- A pair of these arms forms a fork that an electric actuator pushes, to turn a shaft and lift a vehicle's drive wheels.
- Datum: the shaft's axis. The shaft is 25 in diameter with a flat 10.5 from the axis, facing up.
- Actuator's eye: 80 above the axis, on a 6 mm pin.
- Force: 1500 N at most, across the arm, shared by the two.
- Swing: about 12° one way and 9° the other.
- A plate lies 108 above the axis.
- 300 arms a year; dry, indoors.

Each arm takes 750 N at 80 mm. Where it leaves the boss, 22 mm from the axis, that is 750 × 58 = 43.5 N m. A blade 34 mm wide there, in 4.76 mm S235, sees about 48 MPa, and the 6 mm pin presses its hole with 26 MPa. Thicker plate would gain nothing.

The blade tapers towards the pin because the bending fades there. Its rounded tip ends 91 mm up, well short of the plate above.

The angle to the shaft must be right before welding, or the actuator's stroke lifts too little. So the laser cuts the shaft's hole with the same flat, 0.1 mm loose all round. The arm slides on in only one position, but the slack still lets it rock about 1.7° each way, which is 2.4 mm at the eye, and the pin has only 0.3 mm of play in its hole. So before tacking, press each arm down until its flat lies on the shaft's, and put a 6 mm pin through both eyes. That sets the angle without a jig. A 44 mm boss leaves 9 mm of steel round the shaft and a full circle to weld.

CAD program (CadQuery, mm):

```python
"""Lever arm."""

import math

import cadquery as cq

FRAME = 4.76
LEVER_ARM = 80
LEVER_D = 25
LEVER_FLAT = 10.5
LEVER_BOSS = 44
FORK_PIN = 6
LUG_R = 11


def lever_hole():
    r = LEVER_D / 2 + 0.1
    flat = LEVER_FLAT + 0.1
    half = math.sqrt(r**2 - flat**2)
    return (
        cq.Workplane("YZ")
        .moveTo(-half, flat)
        .threePointArc((0, -r), (half, flat))
        .close()
        .extrude(FRAME)
    )


arm = (
    cq.Workplane("YZ")
    .polyline([
        (-LEVER_BOSS / 2 + 3, 0),
        (LEVER_BOSS / 2 - 3, 0),
        (LUG_R - 1, LEVER_ARM + LUG_R),
        (1 - LUG_R, LEVER_ARM + LUG_R),
    ])
    .close()
    .extrude(FRAME)
    .faces(">Z")
    .edges("|X")
    .fillet(LUG_R - 3)
)
arm = arm.union(cq.Workplane("YZ").circle(LEVER_BOSS / 2).extrude(FRAME))
arm = arm.cut(lever_hole())
arm = arm.cut(
    cq.Workplane("YZ")
    .center(0, LEVER_ARM)
    .circle(FORK_PIN / 2 + 0.15)
    .extrude(FRAME)
)

result = arm
```
